This piece holds a small robot arm to a bench board and carries the fixed core of its turning joint. The board has two rows of M3 threads, 42.2 mm either side of the turning axis; in each row they lie 60.2 and 26.2 mm in front of the axis and 25.8 mm behind it. The core stands on four spacers, whose feet are 20 mm above the board, and is held from below by four M3 screws on a 28 mm circle, at 45 degrees to the rows. A key must reach a screw on the axis itself from below. Three screw heads of the turning part circle the axis at a radius of 23 to 28 mm, 0.5 mm above the level of the spacers' feet, so nothing on the base may stand up there. A blocked arm turns the base with 2.5 N m. Its shoulder lies 82.4 mm above the board and stalls at 5 N m; stopped at the elbow, 104.5 mm higher, the upright arm tips the base with 5 x 186.9 / 104.5 = 8.9 N m. It may cover 125 x 110 mm of the board. Classroom use, 1,000 a year.

The base is a bridge: a deck at 20 mm, two side walls, and feet on the board's six threads. One sheet of 1.5 mm 5052-H32, laser-cut and folded, gives all of it, and this alloy takes the inside bend radius of 1.5 mm.

The walls stand 71 mm apart over their outsides and the feet fold outward, so a driver reaches the bench screws from above. Tipping puts about 8.9 / 0.0844 = 105 N on one row of screws. The slots are 10 x 3.3 mm and run along the rows, which takes up error in the boards' spacing.

Each foot bends in two short stretches beside a 9.4 mm relief. The deck joins each wall by two bends, 53.5 and 10 mm long. It has four 3.2 mm holes for the core and a 6.5 mm hole on the axis for the key. Its large window and further holes and slots leave the ring round the core whole.

The part in FreeCAD (millimetres):

```python
"""Base."""

import math
import FreeCAD as App
import Part
from FreeCAD import Vector

SHEET = 2
BASE_SHEET = 1.5
M2, M25, M3, M4 = 2, 2.5, 3, 4  # screw sizes; this part has no tapped holes
FREE = {M2: 2.2, M25: 2.7, M3: 3.2, M4: 4.3}  # clearance holes
BASE_H, BASE_HALF, FOOT_TIP = 20, 35.5, 47.5
BASE_ZONE = 2 * BASE_SHEET
FEET, FOOT_W, FOOT_END, FOOT_RELIEF = (-60.2, -26.2, 25.8), 21, 16.5, 9.4
BENCH_SLOT, BENCH_ROW = (10, 3.3), 42.2
BASE_BENDS = [(-67, -13.5), (4.5, 14.5)]
DECK_HALF = [(-67, 9.5, 1.5), (-61.5, 10.5, 1), (-61.5, 22, 2), (-67, 27, 2), (-67, 32.5), (-13.5, 32.5), (-13.5, 31, 1.2), (4.5, 31, 1.2),
             (4.5, 32.5), (14.5, 32.5), (14.5, 31.7), (23, 31.7, 0.5), (23, 29, 0.5), (20.5, 27, 1), (20.5, 14, 1), (28.5, 11.5, 1)]
DECK_WINDOW_HALF = [(-46.3, 7, 1), (-51, 7.5, 1), (-51, 12, 2), (-43, 18.5, 2), (-28, 18.5, 2), (-21, 13, 2)]
DECK_SLOTS = [(-62.4, 6.2), (23.7, 7.4)]
DECK_HOLES = [(-48.9, 3), (-16.5, 16)]
DECK_NOSE_HOLE = (-60.2, 0)
WALL_TOP = [(-70.7, 10, 2), (-67, 16, 1), (-67, 17), (-13.5, 17), (-13.5, 14.7, 1.5), (4.5, 14.7, 1.5), (4.5, 17), (14.5, 17), (14.5, 15.4, 1.2),
            (24, 15.4, 1), (27.5, 17.2, 1.5), (35.7, 12.9, 1), (35.7, 10, 0.5), (38.3, 8.7, 0.5), (38.3, 4.5, 0.5)]
WALL_ARCH, WALL_NOTCH = 5.6, [(-9, 5.6, 0.5), (-10, 8.8, 1), (-15.7, 8.8, 1)]
WALL_HOLES = [(27.7, 13.7), (32.7, 11)]
HUB_BORE = 6.5
HUB_CIRCLE = 28


def step(origin, angle, along, across=0):
    """The point that lies along and across a line through origin at that angle."""
    c, s = math.cos(math.radians(angle)), math.sin(math.radians(angle))
    return (origin[0] + along * c - across * s, origin[1] + along * s + across * c)


def ring_of(diameter, count, start=0, centre=(0, 0)):
    return [step(centre, start + 360 * k / count, diameter / 2) for k in range(count)]


O = (0, 0)
HUB_SCREWS = ring_of(HUB_CIRCLE, 4, 45)


def outline(rows):
    """A closed outline through the rows, each corner rounded to its radius."""
    points = [Vector(row[0], row[1], 0) for row in rows]
    corners = []
    for k, row in enumerate(rows):
        p, before, after = points[k], points[k - 1] - points[k], points[(k + 1) % len(rows)] - points[k]
        a, b = Vector(before).normalize(), Vector(after).normalize()
        half = math.acos(max(-1, min(1, a.dot(b)))) / 2
        if len(row) < 3 or half > 1.55:
            corners.append((p, None, p))
            continue
        run = min(row[2] / math.tan(half), 0.48 * before.Length, 0.48 * after.Length)
        middle = p + (a + b).normalize() * (run * (1 - math.sin(half)) / math.cos(half))
        corners.append((p + a * run, middle, p + b * run))
    edges = []
    for (start, middle, end), following in zip(corners, corners[1:] + corners[:1]):
        if middle is not None:
            edges.append(Part.Arc(start, middle, end).toShape())
        edges.append(Part.LineSegment(end, following[0]).toShape())
    return Part.Face(Part.Wire(edges))


def both_sides(rows):
    return rows + [(x, -y, *radius) for x, y, *radius in reversed(rows)]


def side(y):
    """The upright sketch plane at y; its normal points to -y."""
    return App.Placement(Vector(0, y, 0), App.Rotation(Vector(1, 0, 0), 90))


def holes(points, diameter):
    return [Part.Face(Part.Wire(Part.makeCircle(diameter / 2, Vector(x, y, 0)))) for x, y in points]


def slots(points, length, width):
    r = width / 2
    h = length / 2 - r
    faces = []
    for x, y in points:
        c = Vector(x, y, 0)
        edges = [
            Part.LineSegment(c + Vector(-h, -r, 0), c + Vector(h, -r, 0)),
            Part.Arc(c + Vector(h, -r, 0), c + Vector(h + r, 0, 0), c + Vector(h, r, 0)),
            Part.LineSegment(c + Vector(h, r, 0), c + Vector(-h, r, 0)),
            Part.Arc(c + Vector(-h, r, 0), c + Vector(-h - r, 0, 0), c + Vector(-h, -r, 0)),
        ]
        faces.append(Part.Face(Part.Wire([e.toShape() for e in edges])))
    return faces


def plate(profile, openings, amount=BASE_SHEET):
    """The profile less its openings, extruded along z."""
    up = Vector(0, 0, amount)
    return profile.extrude(up).cut([opening.extrude(up) for opening in openings])


def bend(corner, along, first, second, spans, thickness=SHEET, arc=(0, 90)):
    """A right-angled bend, inside radius one thickness. The legs' outer faces look along first and second and would meet at corner."""
    along, first, second = Vector(*along), Vector(*first), Vector(*second)
    centre = Vector(*corner) - (first + second) * (2 * thickness)
    solids = []
    for start, end in spans:
        inner, outer = [
            [centre + along * start + first * (radius * math.cos(math.radians(angle))) + second * (radius * math.sin(math.radians(angle)))
             for angle in (arc[0], sum(arc) / 2, arc[1])]
            for radius in (thickness, 2 * thickness)
        ]
        section = Part.Wire([
            Part.Arc(*inner).toShape(),
            Part.LineSegment(inner[2], outer[2]).toShape(),
            Part.Arc(*outer[::-1]).toShape(),
            Part.LineSegment(outer[0], inner[0]).toShape(),
        ])
        solids.append(Part.Face(section).extrude(along * (end - start)))
    return solids


relief = [(x - FOOT_RELIEF / 2, x + FOOT_RELIEF / 2) for x in FEET]
foot_bends = [span for x, (a, b) in zip(FEET, relief) for span in ((x - FOOT_W / 2, a), (b, x + FOOT_W / 2))]
legs = [[(x + FOOT_W / 2, BASE_ZONE), (b, BASE_ZONE), (b, BASE_ZONE + 1.2, 1.1), (a, BASE_ZONE + 1.2, 1.1), (a, BASE_ZONE), (x - FOOT_W / 2, BASE_ZONE)]
        for x, (a, b) in zip(FEET, relief)]
wall = [*WALL_TOP, *legs[2], (FEET[2] - FOOT_W / 2, WALL_ARCH, 1), *WALL_NOTCH, *legs[1],
        (FEET[1] - FOOT_W / 2, WALL_ARCH, 1), (FEET[0] + FOOT_W / 2, WALL_ARCH, 1), *legs[0]]
heel = BASE_HALF + BASE_SHEET

openings = [outline(both_sides(DECK_WINDOW_HALF))]
openings += slots(both_sides(DECK_SLOTS), 5.6, FREE[M3])
openings += holes([*both_sides(DECK_HOLES), DECK_NOSE_HOLE, *HUB_SCREWS], FREE[M3])
openings += holes([O], HUB_BORE)  # for the key of the screw on the axis
deck = plate(outline(both_sides(DECK_HALF)), openings).translated(Vector(0, 0, BASE_H - BASE_SHEET))

parts = []
for way in (1, -1):
    upright = plate(outline(wall), holes(WALL_HOLES, FREE[M3]), way * BASE_SHEET)
    parts.append(upright.transformed(side(way * BASE_HALF).toMatrix()))
    parts += bend((0, way * BASE_HALF, BASE_H), (1, 0, 0), (0, way, 0), (0, 0, 1), BASE_BENDS, BASE_SHEET)
    parts += bend((0, way * (BASE_HALF - BASE_SHEET), 0), (1, 0, 0), (0, -way, 0), (0, 0, -1), foot_bends, BASE_SHEET)
    for x in FEET:
        half = [(FOOT_END / 2, FOOT_TIP, 1), (FOOT_W / 2, heel + 0.5), (FOOT_W / 2, heel), (FOOT_RELIEF / 2, heel), (FOOT_RELIEF / 2, heel + 0.8, 0.7)]
        foot = outline([(x + k * u, way * v, *r) for k in (1, -1) for u, v, *r in half[::k]])
        parts.append(plate(foot, slots([(x, way * BENCH_ROW)], *BENCH_SLOT)))  # M3 bench screws

result = deck.multiFuse(parts).removeSplitter()
Part.show(result)
```
